Design the holder for 30 g of ground coffee, about 85 ml, in a stovetop coffee maker; 20,000 a year. It hangs in the boiler's mouth, of 31.6 mm radius, from a ledge that is flat between 33.2 and 37 mm radius. Heights are from that ledge. A silicone seal presses on the holder from above at about 33 mm radius, and a second one needs the ledge free from 35.5 mm outward. The upper filter's lowest ring is level with the ledge, at 29.2 mm radius. The holder must keep hold of a lower filter, a disc 61.75 mm across and 0.4 mm thick with a plain rim outside 28.5 mm radius and a 1.5 mm dome upward, and keep it above the water's fill line at -30.9 mm. Water arrives from below through a central tube of 10 mm outside diameter. A spoon presses the coffee with 20 N, and steam reaches 135 °C.

I draw this from 0.3 mm grade 2 titanium. The body's radius is 31.2 mm, which leaves 0.4 mm to the mouth. Its lip runs out to 34.5 mm, so it laps the flat ledge by 1.3 mm and stays 1 mm inside the second seal's track. The lip is ground after drawing.

The lower filter sits in the rounded bottom corner, its underside 30 mm below the ledge and 0.9 mm above the fill line. Once it is in, a waist is rolled into the wall above it. The waist laps the disc's edge by 1 mm, so the filter needs no weld. Above it there is room for about 86 ml up to the ledge.

Below the filter a 7 mm deep cone spreads the water from the tube. It ends in a flat with a 10 mm hole, where the tube is welded.

The part in CadQuery (millimetres):

```python
"""Basket."""

from math import sqrt, tan
import cadquery as cq

DRAW_R, BLEND_R = 1.2, 4  # drawn corners
TUBE_R = 5
BASKET_T, BASKET_R, BASKET_DEPTH, LIP_R = 0.3, 31.2, 31, 34.5
SHELF_R, CONE_H, LAND_R, WAIST = 26, 7, 9, 1.4
FUNNEL_DEPTH = BASKET_DEPTH + CONE_H
CONE = [(TUBE_R, -FUNNEL_DEPTH, 0), (LAND_R, -FUNNEL_DEPTH, BLEND_R), (SHELF_R, -BASKET_DEPTH, BLEND_R)]
FOLD_IN = DRAW_R * sqrt(2)  # the basket's corner runs on round the filter's edge, into a waist with 45 degree flanks
BASKET = [*CONE, (BASKET_R + FOLD_IN, -BASKET_DEPTH, DRAW_R),
          (BASKET_R - WAIST, FOLD_IN + WAIST - BASKET_DEPTH, DRAW_R - BASKET_T),
          (BASKET_R, FOLD_IN + 2 * WAIST - BASKET_DEPTH, DRAW_R), (BASKET_R, 0, DRAW_R - BASKET_T), (LIP_R, 0, 0)]


def bent(corners):
    """The start and end of the bend at each inner corner; the last figure of each corner is its bend radius."""
    points = [cq.Vector(x, z) for x, z, _ in corners]
    bends = []
    for before, corner, after, (_, _, radius) in zip(points, points[1:], points[2:], corners[1:]):
        way_in, way_out = (corner - before).normalized(), (after - corner).normalized()
        length = radius * tan(way_in.getAngle(way_out) / 2)
        bends.append((corner - way_in * length, corner + way_out * length))
    return bends


def shell(corners, thickness):
    """A round shell, with its wall on the left of its corners."""
    points = [cq.Vector(x, z) for x, z, _ in corners]
    ways = [(b - a).normalized() for a, b in zip(points, points[1:])]
    walls = [cq.Vector(-way.y, way.x) * thickness for way in ways]
    bends = bent(corners)

    profile = cq.Workplane("XZ").moveTo(points[0].x, points[0].y)
    for start, end in bends:
        profile = profile.lineTo(start.x, start.y).tangentArcPoint((end.x, end.y), relative=False)
    profile = profile.lineTo(points[-1].x, points[-1].y)

    # back along the other side of the wall
    last = points[-1] + walls[-1]
    profile = profile.lineTo(last.x, last.y)
    for (start, end), wall_in, wall_out in reversed(list(zip(bends, walls, walls[1:]))):
        start, end = start + wall_in, end + wall_out
        profile = profile.lineTo(end.x, end.y).tangentArcPoint((start.x, start.y), relative=False)
    first = points[0] + walls[0]
    return profile.lineTo(first.x, first.y).close().revolve(360, (0, 0), (0, 1))


result = shell(BASKET, BASKET_T)
```
